We need the lid of a portable charcoal grill that is also carried by it, closed, with jolts of 100 N at the handle. Take the axis and the top of the body's round bead as datum: the bead is 6.6 mm thick, centred on radius 156.7 mm, and may run 250 K hotter than the lid. Three 2 mm wire bars, each 24 mm wide and 120° apart, hook over the lid's edge near radius 156 mm and pull it down with up to 120 N each. Food stands up to 120 mm high from a surface 3 mm below the datum. On top sits a handle with a 21 mm foot, an M6 thread in its middle and two 3 mm pegs 8.8 mm either side; hot air leaves through three 14.5 mm ports on a 20 mm radius, under a disc dished to 152 mm radius, which turns on an M6 screw in their middle. It stays out in the rain, and 20,000 a year are wanted.

The disc's dish gives the dome its 152 mm outside radius, and that leaves about 142 mm inside above the seat, enough for the food and the handle's screw. I draw it from 0.7 mm DC01 steel and paint it for heat.

The crown has a 24 mm flat, so the handle's 21 mm foot bears fully. Two 3.3 mm holes beside the screw hole take the pegs and stop the handle turning.

Round the edge, the sheet steps out flat over the bead and then rises at 35° to a crest about 2.3 mm high. The wire bars lie in the gutter behind it. That gutter would hold rain, so three 2.5 mm holes drain it outside the seat.

The skirt's edge is folded inward and pressed shut, so no raw edge shows. It clears the bead by 1.8 mm all round: a 320 mm bead grows 320 × 17e-6 × 250 = 1.4 mm in diameter, and 3.6 mm is there. The ports are in the flank, away from the hand.

The part in OpenSCAD (millimetres):

```openscad
// Lid, about the centre of its dome, 8.7 mm below the top of the body's bead; z is up.

$fn = 96;
LID_FN = 240;  // round the axis

SHELL_R = 152;
LID_T = 0.7;
SHELL_BEND = 2.4;
LID_STEP = 8.7;  // the step lies on the body's bead
LID_EDGE = 3;
CROWN_D = 24;
LID_SKIRT_R = 162.7;  // inside; its hem clears the body's bead by 1.8, for heat and ovality
LID_HEM_L = 3;  // the edge is folded inward, out of the rain, and pressed shut
LID_HEM_BEND = 0.1;
LID_FOLD = LID_EDGE + LID_HEM_BEND + LID_T;
GUTTER_R = 156.5;  // the wire bars hook in behind the crest
GUTTER_BEND = 1.6;
GUTTER_RAMP = 35;
DRAIN_D = 2.5;  // three holes drain the lid's gutter, outside its seat
DRAIN_R = 158.2;
CROWN_Z = sqrt(pow(SHELL_R, 2) - pow(CROWN_D, 2) / 4);
STATIONS = [90, 210, 330];  // the gutter's drains, in degrees round the axis
M6_CLEAR = 6.4;
LID_VENT_AT = [133, 46];
LID_VENT_TURN = 62;
PORT_D = 14.5;
PORT_R = 20;
PEG_HOLE = 3.3;
PEGS = [-8.8, 8.8];

function polar(length, angle, centre = [0, 0]) =
    centre + length * [cos(angle), sin(angle)];

// n segments from angle a to angle b; skip = 1 leaves out both end points
function arc(r, a, b, centre = [0, 0], n = 8, skip = 0) =
    [for (i = [skip : n - skip]) polar(r, a + (b - a) * i / n, centre)];

// The sheet's section: out along the outer face, round the hem, and back along the inner face.
module lid_section() {
    inner = SHELL_R - LID_T;
    flare_r = SHELL_BEND + LID_T;
    gutter_r = GUTTER_BEND + LID_T;
    crest_r = SHELL_BEND - LID_T;
    short = asin((LID_STEP + flare_r) / (inner + flare_r));
    top = CROWN_Z - LID_T;
    foot = GUTTER_R + gutter_r * tan(GUTTER_RAMP / 2);
    crest = LID_STEP + (LID_SKIRT_R - foot) * tan(GUTTER_RAMP);

    crown_r = sqrt(pow(inner, 2) - pow(top, 2));
    crown_angle = asin(top / inner);
    flare_x = polar(inner + flare_r, short)[0];
    // centres of the bends
    flare_c = [flare_x, LID_STEP + flare_r];
    gutter_c = [GUTTER_R, LID_STEP + gutter_r];
    crest_c = [LID_SKIRT_R - crest_r, crest - crest_r * tan((90 + GUTTER_RAMP) / 2)];
    fold_x = LID_SKIRT_R - LID_HEM_BEND;
    fold_c = [fold_x, LID_FOLD];

    polygon(concat(
        // outer face: crown, dome, gutter, crest and skirt
        [[0, CROWN_Z]],
        arc(LID_T, 90, crown_angle, [crown_r, top], n = 2),
        arc(SHELL_R, crown_angle, short, n = 54, skip = 1),
        arc(SHELL_BEND, 180 + short, 270, flare_c),
        arc(GUTTER_BEND, -90, GUTTER_RAMP - 90, gutter_c, n = 4),
        arc(SHELL_BEND, GUTTER_RAMP + 90, 0, crest_c, n = 12),
        // hem
        arc(LID_HEM_BEND + LID_T, 0, -180, fold_c, n = 12),
        [
            [fold_x - LID_HEM_BEND - LID_T, LID_FOLD + LID_HEM_L],
            [fold_x - LID_HEM_BEND, LID_FOLD + LID_HEM_L]
        ],
        arc(LID_HEM_BEND, 180, 360, fold_c),
        // inner face, back to the crown
        arc(crest_r, 0, GUTTER_RAMP + 90, crest_c, n = 12),
        arc(gutter_r, GUTTER_RAMP - 90, -90, gutter_c, n = 4),
        arc(flare_r, 270, 180 + short, flare_c),
        arc(inner, short, crown_angle, n = 54, skip = 1),
        [[crown_r, top], [0, top]]
    ));
}

// vent: three ports around a screw, square to the dome
module vent() {
    azimuth = LID_VENT_AT[0];
    from_top = LID_VENT_AT[1];
    rotate([0, from_top, azimuth])
        rotate([0, 0, LID_VENT_TURN])
            translate([0, 0, SHELL_R - 12]) {
                for (a = [0, 120, 240])
                    rotate([0, 0, a])
                        translate([PORT_R, 0, 0])
                            cylinder(d = PORT_D, h = 24);
                cylinder(d = M6_CLEAR, h = 24);
            }
}

// crown: a screw between two pegs
module crown_holes() {
    translate([0, 0, CROWN_Z]) {
        cylinder(d = M6_CLEAR, h = 12, center = true);
        for (x = PEGS)
            translate([x, 0, 0])
                cylinder(d = PEG_HOLE, h = 12, center = true);
    }
}

// gutter drains
module drain() {
    translate([DRAIN_R, 0, LID_STEP + LID_T])
        rotate([0, -GUTTER_RAMP / 2, 0])
            cylinder(d = DRAIN_D, h = 12, center = true);
}

module lid() {
    difference() {
        rotate_extrude($fn = LID_FN)
            lid_section();
        vent();
        crown_holes();
        for (a = STATIONS)
            rotate([0, 0, a])
                drain();
    }
}

lid();
```
